We need the front panel for the robot's two towers, 50 a year. Its outer face is y = 0; x runs from the centre line, z from the bench, in mm.

It stands on a ledge at z 58. Behind its foot a lip begins at y 2.3 and rises to z 62; in front, the deck's edge touches y 0 up to z 60. The side walls of the shell, 200 over all, begin at y 2. On top lies a lid, underside z 154, with a lip behind the panel at y 2.3. The lid's M2.5 screws at (±94, 6.5) pass a 2 mm gap, z 149 to 151, between lid and shell, which is yours to use. A carriage 67 wide travels up through the middle of the panel's plane, from z 88. A hand may push on it with 30 N.

The neighbours already hold this panel at its foot and upper edge, so it needs no screws of its own. It is a 2 mm plate, 200 mm wide, in PA12 printed in powder with the show face down, and painted.

The carriage asks for an opening: 75 mm wide, which leaves 4 mm on each side, and open to the top from a sill at z 80. That leaves two tall flaps joined only at the bottom. Each gets a rib 2 mm thick and 10 mm deep near the opening's edge; with 30 N in the middle of its height, it sees about 9 MPa.

A 2 mm tab behind each outer edge fills the gap under the lid, so the lid's screw clamps it. Its hole is 3.3 mm for the M2.5 screw, because lid, panel and shell are separate prints and their holes won't line up exactly.

CAD program (build123d, mm):

```python
"""Tower front."""

from build123d import *

BODY_W = 200
WALL = 2
INNER_X = BODY_W / 2 - WALL
DECK_Z = 60
TOWER_Z = 156
WELL_W = 75
SILL_Z = 80
PLAY = 0.3  # between prints that locate each other
RIB_H = 3
FRONT_RIB_X = 41.5
FRONT_RIB = (2, 10)
POST_D = 8
LID_SCREWS = [(s * 94, 6.5) for s in (1, -1)]
COVER_HOLE = 3.3  # for the M2.5 screws of deck and lid: 0.4 all round takes up the scatter of two large prints
DOWN = (Align.CENTER, Align.CENTER, Align.MAX)
Z = Vector(0, 0, 1)
SIDES = (1, -1)


def facing(point, way, x_dir=None):
    """A place at point whose z axis looks along way."""
    return Location(Plane(Vector(point), x_dir=x_dir, z_dir=Vector(way)))


def block(xs, ys, zs, mode=Mode.ADD):
    """A box between two values on each axis."""
    with Locations((sum(xs) / 2, sum(ys) / 2, sum(zs) / 2)):
        Box(abs(xs[1] - xs[0]), abs(ys[1] - ys[0]), abs(zs[1] - zs[0]), mode=mode)


def across(width):
    return -width / 2, width / 2


def bores(points, way, d, depth, lead=0.0):
    """Flat-bottomed holes into the face that looks along way, with a lead-in."""
    with Locations(*[facing(p, way) for p in points]):
        Cylinder(d / 2, depth, align=DOWN, mode=Mode.SUBTRACT)
        if lead:
            Cone(d / 2, d / 2 + lead, lead, align=DOWN, mode=Mode.SUBTRACT)


LID_SEAT = TOWER_Z - WALL - RIB_H
LID_POST = LID_SEAT - WALL

under, (thick, deep) = TOWER_Z - WALL, FRONT_RIB
with BuildPart() as front:
    block(across(BODY_W), (0, WALL), (DECK_Z - WALL, under))
    block(across(WELL_W), (0, WALL), (SILL_Z, under), Mode.SUBTRACT)
    for s, (x, y) in zip(SIDES, LID_SCREWS):  # behind each tower a rib, and a tab that the lid's screw clamps
        block((s * FRONT_RIB_X, s * (FRONT_RIB_X + thick)), (WALL, WALL + deep), (DECK_Z + RIB_H, LID_SEAT))
        block((x - s * POST_D / 2, s * (INNER_X - PLAY)), (WALL, y + POST_D / 2), (LID_POST, LID_SEAT))
    bores([(x, y, LID_SEAT) for x, y in LID_SCREWS], Z, COVER_HOLE, WALL)

result = front.part
```
